A wet blasting cabinet has a window that a wiper keeps clear. This part brings clean water to the inside of the glass. 50 a year.

Datum: the valve's outlet axis; x to the right, y up the window, z toward the glass.
- Valve: compression fitting for 8 mm tube, pointing up, socket from y = 14 to 24.
- Glass: inner face at z = 26.5, visible from x = -636 to -40 and y = -278 to -26. Above it a rubber frame stands out to z = 21.
- Wiper hub: 18 across at x = -338, y = 24. The blade sweeps 219 to each side of it.
- Support: a fork 8.2 wide at x = -553 to -550, centred on y = 60, z = 0, open away from the glass.
- The far end is closed by a separate part.
- Water at 3 bar; abrasive mist all round.
- Wet the swept width evenly, on little water.

The valve takes 8 mm tube, so I use 8 x 1 in stainless 304, which stands the wet and needs no paint. One bend of 24 mm centre radius turns it from the valve to the fork's height. That leaves 12 mm straight above the fitting for its nut.

Six 1 mm holes, 70 mm apart, reach 175 mm to each side of the wiper's hub, and the inner two pass 35 mm beside it. Together they measure 4.7 mm² against the tube's 28 mm² bore, so the pressure is nearly the same at each. They take about 4 litres a minute at 3 bar.

The jets point down the window and 12 degrees toward it. They clear the rubber frame by about 2 mm and meet the glass some 39 mm below its edge; the wiper spreads the water from there. The tube runs 45 mm past the fork, so it can't slip out endways. The holes are drilled in a jig after bending, which fixes their angle to the bend.

The part in FreeCAD (millimetres):

```python
"""Spray pipe. From the valve up and across the top of the glass."""

import FreeCAD as App
import Part
from FreeCAD import Vector

SPRAY_HOLES, SPRAY_JET, SPRAY_AIM = range(-175, 176, 70), 1, 78  # the jets pass beside the wiper's hub and over the gasket
SPRAY_TUBE = (8, 1)
SPRAY_BEND = 24
SPRAY_VALVE = (338, 352)
SPRAY_AT = 412
SPRAY_END = -260
SPRAY_RISE = SPRAY_AT - SPRAY_VALVE[1]
SPRAY_PATH = (Vector(0, 14, 0), Vector(0, SPRAY_RISE, 0), Vector(SPRAY_END - SPRAY_VALVE[0], SPRAY_RISE, 0))
SPRAY_JETS = [Vector(x - SPRAY_VALVE[0], SPRAY_RISE, 0) for x in SPRAY_HOLES]
X, Y, Z = Vector(1, 0, 0), Vector(0, 1, 0), Vector(0, 0, 1)


def rod(radius):
    """A solid round rod along the path."""
    start, corner, end = SPRAY_PATH
    bend_start = corner - Y * SPRAY_BEND
    bend_end = corner - X * SPRAY_BEND
    rise = Part.makeCylinder(radius, (bend_start - start).Length, start, Y)
    profile = Part.Face(Part.Wire(Part.makeCircle(radius, bend_start, Y)))
    bend = profile.revolve(bend_start - X * SPRAY_BEND, Z, 90)
    run = Part.makeCylinder(radius, (end - bend_end).Length, bend_end, X * -1)
    return rise.fuse([bend, run]).removeSplitter()


d, wall = SPRAY_TUBE
part = rod(d / 2).cut(rod(d / 2 - wall))
aim = App.Rotation(X, SPRAY_AIM).multVec(Z)
part = part.cut([Part.makeCylinder(SPRAY_JET / 2, d, jet, aim) for jet in SPRAY_JETS])

result = part
Part.show(result)
```
